A lever under a shelf has to show which of three positions a disconnector is in, and between them hold down a bar that blocks the breaker; 200 a year, indoors. It turns on an 8 mm pivot pin fixed in the shelf; a 22 mm hub, welded on top of it, holds it 8 mm below the shelf. It is driven by an upright 8 mm pin that passes 188 mm left of the pivot and runs 64 mm forward and back, plus 15 mm further forward during assembly. In front of the pivot, the bar's top, 3 mm wide, lies at 125 to 149 mm and rises to 70 mm below the shelf with 11 N, against a fixed pad above the lever, and must be pressed down 6 mm; a fascia stands at 157 mm with a window 40 mm wide, straight in front of the pivot and 17 to 65 mm below the shelf, and to the left a stop plate's top lies 71 mm below the shelf.

One piece of 2 mm DC01 can do both jobs: a flat bell crank, laser-cut, with one edge folded down as the flag. The forces are small, and the pad backs the sheet close to where the bar presses.

The pin's distance from the pivot grows from 188 to √(188² + 79²) = 204 mm, so its 8.2 mm slot runs from 187 to 205 mm.

The flag stands 135 mm in front of the pivot and is 68 mm deep, which fills the window's height. Its corners swing at 150 mm, 7 mm clear of the fascia. In its lower edge are three notches, 134 x 64 / 188 = 45.6 mm apart and 6 mm deep. Their 5 mm floors leave the bar at least 0.5 mm on each side, and their 35° flanks press it down as the lever moves on.

Beyond the outer notches the edge is cut back by the same 6 mm, so that the flag's ends pass 1 mm over the stop plate.

A plain flag would look the same in the window in all three positions. So once the hub is welded on and the lever is painted red, with the hub's bore and the slot masked to keep their play, the flag's front face gets three white printed marks, at most 30 mm wide, centred over the notches and 41 mm below the shelf. Seen from the front they are, from left to right, closed (pin forward), isolated and earthed (pin back).

The part in CadQuery (millimetres):

```python
"""Position vane."""

import math
import cadquery as cq

SIDES = (-1, 1)

SHEET = 2
POLE_PITCH = 210
ENGAGE = 30
ISOLATING_GAP = 130
SWITCH_STEP = ISOLATING_GAP + ENGAGE
SPINDLE_PITCH = 5
CRANK_X = -POLE_PITCH / 2
CRANK_PITCH = 2
VANE_X = 83
VANE_R = 135
VANE_H = 68
NOTCH_W = 5
NOTCH_SLOPE = 35
TRAVELLER_STEP = SWITCH_STEP / SPINDLE_PITCH * CRANK_PITCH
TRAVELLER_RUN_IN = 15  # the traveller, which carries the pin, stands so much further forward during assembly
BLOCK_DROP = 6


def flange(at, height, start, end, t):
    """A flange bent up from a sheet that lies on z = 0. Its outside faces the front, at this y, and it runs from start to end."""
    return (
        cq.Workplane("YZ", origin=(start, 0, 0))
        .polyline([(at + 2 * t + 1, 0), (at, 0), (at, height), (at + t, height), (at + t, t), (at + 2 * t + 1, t)])
        .close()
        .extrude(end - start)
        .edges("|X and <Y and <Z")
        .fillet(2 * t)
        .edges(cq.selectors.NearestToPointSelector(((start + end) / 2, at + t, t)))
        .fillet(t)
    )


VANE_BORE = 8


def make_position_vane():
    """A bell crank, drawn upside down: the traveller's pin runs in its slot, and its flag passes behind the fascia's window.
    The flag's edge has a notch for each of the three positions; between them it holds the blocking bar down."""
    arm, floor, mouth = VANE_X - CRANK_X, VANE_H - BLOCK_DROP, NOTCH_W / 2 + BLOCK_DROP / math.tan(math.radians(NOTCH_SLOPE))
    pitch = (VANE_R - SHEET / 2) * TRAVELLER_STEP / arm
    vane = (
        cq.Workplane("XY")
        .polyline([(-14, 14), (-14, 30 - VANE_R), (-65, 14 - VANE_R), (-65, 4 - VANE_R), (65, 4 - VANE_R), (65, 14 - VANE_R), (14, 30 - VANE_R),
                   (14, -14), (arm + 28, -12), (arm + 28, 12)])
        .close()
        .extrude(SHEET)
        .edges("|Z and >X")
        .fillet(6)
        .edges("|Z")
        .edges(cq.selectors.BoxSelector((-15, 29 - VANE_R, -1), (15, 15, SHEET + 1)))
        .fillet(8)
    )
    vane = vane.union(flange(-VANE_R, VANE_H, -65, 65, SHEET))

    # printed on the flag's front face, centred on z = 33: closed at x = pitch, isolated at 0, earthed at -pitch
    flag = cq.Workplane("XZ", origin=(0, SHEET - VANE_R, 0))
    for x in (-pitch, 0, pitch):
        vane = vane.cut(
            flag.polyline([(x - mouth, VANE_H), (x - NOTCH_W / 2, floor), (x + NOTCH_W / 2, floor), (x + mouth, VANE_H)])
            .close()
            .extrude(SHEET)
        )
    # its ends pass over the stop plate
    vane = vane.cut(
        flag.pushPoints([(s * (pitch + 65) / 2, (floor + VANE_H) / 2) for s in SIDES])
        .rect(65 - pitch, BLOCK_DROP)
        .extrude(SHEET)
    )

    vane = vane.cut(cq.Workplane("XY").circle((VANE_BORE + 0.5) / 2).extrude(SHEET))
    slot_start, slot_end = arm - 1, math.hypot(arm, TRAVELLER_STEP + TRAVELLER_RUN_IN) + 1
    return vane.cut(
        cq.Workplane("XY")
        .center((slot_start + slot_end) / 2, 0)
        .slot2D(slot_end - slot_start + 8.2, 8.2)
        .extrude(SHEET)
    )


result = make_position_vane()
```
